The vertical axis of a glue robot needs a backbone that holds its guide, belt drive and motor. Datum: u up from the rail's lower end, v across from the rail, w forward from its seat.

- Rail: 15 wide, 210 long, M3 holes every 40 from u 25.
- Carrier behind, at w -6: M5 threads at u 49 and 139, v -16 and 30; 4 mm pins at v 14, same u.
- Motor behind, at w -6: axis u 201.5, v 30; pilot 38.1, M4 screws on a 47.14 square.
- Slide in front: underside w 16, v -37 to 71; its guide blocks and lugs reach down to w 4 between v -23 and 37.
- End plates at u -46 and 230: 3.4 holes at v -28 and 62, w -1 and 10.
- M4 screws: stops at v -15.5, u -7.5, 3, 207 and 217.5; tensioner at (-9.5, 7) and (12, 30).
- Home switch: M3 at u 148.5, v 44.5 and 51.5; lead leaves at (166, 48).
- Load: 63 N, 67 ahead of the seat; belt 160 N.
- 300 a year.

All but the end plates fastens to one floor, so the part is that floor with two side walls. I extrude the channel in 6063-T6, 96 mm wide and 276 mm long, and mill the floor in one set-up. Rail, motor and belt then agree with each other without adjustment.

The floor is 6.5 mm thick, which gives the M3 and M4 screws full threads through it. The rail's seat is cut 0.5 mm deep and 15.1 mm wide, so its flanks guide the rail. The walls are 6 mm thick and end at w 15, 1 mm under the slide. They stiffen the floor and give the end plates their M3 threads.

The load tips the housing on its carrier with 63 x 73 / 90 = 51 N at the upper and lower screws, and with 160 x 73 / 90 = 130 N while the belt lifts the slide with its full pull. Both are little. Four M5 button heads sink 3 mm into the floor and stay below the slide. Two 4.02 mm holes fit the carrier's pins and set the axis upright.

The part in build123d (millimetres):

```python
"""Z housing, drawn lying: x, y and z are the brief's u, v and w."""

from build123d import *

PITCH = {3: 0.5, 4: 0.7, 5: 0.8, 8: 1.25}
CLEAR = {3: 3.4, 4: 4.5, 5: 5.5, 8: 9}
COUNTERBORE = {3: 6.5, 4: 8, 5: 10}
SINK, BUTTON_SINK = {3: 3.2, 4: 4.3, 5: 5.2}, 3  # depths of the counterbores; the last takes an M5 button head
DOWEL_SLIP = 4.02
FLOOR_BACK, FLOOR_TOP, SEAT_PLAY = -6, 0.5, 0.1
RAIL_W = 15
RAIL_PITCH = 40
RAIL_END = 25
RAIL_SPARE = 110
CARRIAGE_L = 92
CARRIAGE_START = 55
OVERRUN = 2
BELT_V = 30
BELT_PITCH = 3
TEETH = 20
MOTOR_BOLTS = 47.14
PILOT_BORE = 38.2
IDLER_U = -7
ARM_U = (-17, -2)
BUFFER_V = -15.5
BUFFER_L = 20
STOP_FOOT = (11, 5.5)
STOP_TOE = (22, 3.3)
STOP_SCREWS = ((5.5, 0, STOP_FOOT[1]), (16, 0, STOP_TOE[1]))
FLAG_L = 24
FLAG_HOLE_V = 7
FLAG_HOLE_U = 7
SENSOR_HOLE_U = 6.5
SENSOR_HOLE_V = 3.5
SENSOR_LEAD_U = 24
LEAD_D = 9


class Drive:
    """One axis: its travel, how far along it the carriage stands, its belt and the place of its home flag."""

    def __init__(self, travel, stands, belt_teeth, flag_u, flag_v, home_high=False):
        self.travel, self.stands, self.belt_teeth, self.flag_u, self.flag_v = travel, stands, belt_teeth, flag_u, flag_v
        self.rail_l = travel + RAIL_SPARE
        self.rail_holes = [(u, 0) for u in range(RAIL_END, self.rail_l, RAIL_PITCH)]
        self.carriage_u = CARRIAGE_START + stands
        self.span = (belt_teeth - TEETH) * BELT_PITCH / 2
        self.motor_u = IDLER_U + self.span
        self.motor_holes = [(self.motor_u + i * MOTOR_BOLTS / 2, BELT_V + k * MOTOR_BOLTS / 2) for i in (-1, 1) for k in (-1, 1)]
        self.belt_phase = (self.carriage_u - IDLER_U + BELT_PITCH / 2) % BELT_PITCH
        self.ends = [-stands - OVERRUN, travel - stands + OVERRUN]
        self.stops = [Pos(self.carriage_u + end + k * (CARRIAGE_L / 2 + BUFFER_L), BUFFER_V) * Rot(0, 0, 90 + 90 * k) for k, end in zip((-1, 1), self.ends)]
        edge = FLAG_L / 2 - 2
        self.sensor_u = CARRIAGE_START + flag_u + (travel + edge if home_high else -edge)
        self.sensor_holes = [(self.sensor_u + SENSOR_HOLE_U, flag_v + k * SENSOR_HOLE_V) for k in (-1, 1)]
        self.flag_holes = [(flag_u + k * FLAG_HOLE_U, flag_v + FLAG_HOLE_V) for k in (-1, 1)]
        self.lead_hole = (self.sensor_u + SENSOR_LEAD_U, flag_v)


Z_DRIVE = Drive(travel=100, stands=29, belt_teeth=159, flag_u=-23, flag_v=48, home_high=True)
ARM_SCREW, SOLE_SCREW = (sum(ARM_U) / 2, 7), (12, BELT_V)
Y_RIB_TOP = 6.7
X_RAIL = (-305, 414, 405)
X_CHEEKS = ((-31, -21), (59, 69))
X_CHEEK_SCREW_U = (-28, 18)
X_CHEEK_DOWEL_U = -12
X_OFFSET = 15
X_CHEEK_SCREWS = [(u, sum(cheek) / 2) for cheek in X_CHEEKS for u in X_CHEEK_SCREW_U]
X_CHEEK_DOWELS = [(X_CHEEK_DOWEL_U, sum(cheek) / 2) for cheek in X_CHEEKS]
Z_MID_V, Z_RAIL_Z = 17, 330
Z_W, Z_WALL, Z_WALL_TOP, Z_BOTTOM, Z_TOP, Z_END_T = 96, 6, 15, 276, 568, 8
Z_U = (Z_BOTTOM + Z_END_T - Z_RAIL_Z, Z_TOP - Z_END_T - Z_RAIL_Z)
Z_MOUNTS, Z_DOWELS = ([(X_RAIL[2] + v - Z_RAIL_Z, Z_MID_V - X_OFFSET - u) for u, v in places] for places in (X_CHEEK_SCREWS, X_CHEEK_DOWELS))
Z_END_SCREWS = [(k * (Z_W - Z_WALL) / 2, w) for k in (-1, 1) for w in (-1, 10)]
EAST = (1, 0, 0)
WEST = (-1, 0, 0)
BACK = (0, 1, 0)
UP = (0, 0, 1)
ABOVE, BELOW = (Align.CENTER, Align.CENTER, Align.MIN), (Align.CENTER, Align.CENTER, Align.MAX)


def facing(point, way=UP, across=None):
    """A place whose z points along way."""
    return Plane(point, across or (BACK if abs(way[0]) > 0.5 else EAST), way).location


def on(way, points):
    """Places on a face that looks along way."""
    return Locations(*[facing(point, way) for point in points])


def level(points, z):
    return [(x, y, z) for x, y in points]


def patch(x, y, mode=Mode.ADD, r=0):
    """A rectangle between two values of each coordinate."""
    with Locations((sum(x) / 2, sum(y) / 2)):
        size = abs(x[1] - x[0]), abs(y[1] - y[0])
        RectangleRounded(*size, r, mode=mode) if r else Rectangle(*size, mode=mode)


def drilled(d, depth):
    Cylinder(d / 2, depth, align=BELOW, mode=Mode.SUBTRACT)


def tapped(m, depth):
    """A blind thread, with its core hole three pitches deeper."""
    drilled(m, depth)
    drilled(m - PITCH[m], depth + 3 * PITCH[m])


def counterbored(m, depth, sink=None):
    drilled(CLEAR[m], depth)
    drilled(COUNTERBORE[m], sink or SINK[m])


def machine_floor(drive, frame=Location()):
    """The rail's seat and the holes of a drive, in the floor of its housing."""
    with Locations(frame):
        with Locations((drive.rail_l / 2, 0, 0)):
            Box(drive.rail_l, RAIL_W + SEAT_PLAY, FLOOR_TOP, align=ABOVE, mode=Mode.SUBTRACT)
        with Locations((0, 0, 0), (drive.rail_l, 0, 0)):
            Cylinder((RAIL_W + SEAT_PLAY) / 2, FLOOR_TOP, align=ABOVE, mode=Mode.SUBTRACT)
        with Locations(*level(drive.rail_holes + drive.sensor_holes, FLOOR_TOP)):
            drilled(3, FLOOR_TOP - FLOOR_BACK)
        with Locations(*drive.stops), Locations(*[(u, v, FLOOR_TOP) for u, v, _ in STOP_SCREWS]):
            drilled(4, FLOOR_TOP - FLOOR_BACK)
        with Locations(*level(drive.motor_holes + [ARM_SCREW, SOLE_SCREW], FLOOR_TOP)):
            drilled(4, FLOOR_TOP - FLOOR_BACK)
        with Locations((*drive.lead_hole, FLOOR_TOP)):
            drilled(LEAD_D, FLOOR_TOP - FLOOR_BACK)
        with Locations((drive.motor_u, BELT_V, Y_RIB_TOP)):
            drilled(PILOT_BORE, Y_RIB_TOP - FLOOR_BACK)


def z_housing_section():
    with BuildSketch() as section:
        with Locations((Z_MID_V, 0)):
            patch((-Z_W / 2, Z_W / 2), (FLOOR_BACK, Z_WALL_TOP), r=0.6)
            patch((Z_WALL - Z_W / 2, Z_W / 2 - Z_WALL), (FLOOR_TOP, Z_WALL_TOP + 2), Mode.SUBTRACT, r=0.5)
    return section.sketch


with BuildPart() as housing:
    extrude(Plane.YZ.offset(Z_U[0]) * z_housing_section(), Z_U[1] - Z_U[0])
    machine_floor(Z_DRIVE)
    with Locations(*level(Z_MOUNTS, FLOOR_TOP)):
        counterbored(5, FLOOR_TOP - FLOOR_BACK, BUTTON_SINK)
    with Locations(*level(Z_DOWELS, FLOOR_TOP)):
        drilled(DOWEL_SLIP, FLOOR_TOP - FLOOR_BACK)
    for u, way in zip(Z_U, (WEST, EAST)):
        with on(way, [(u, Z_MID_V + v, w) for v, w in Z_END_SCREWS]):
            tapped(3, 8.5)

result = housing.part
```
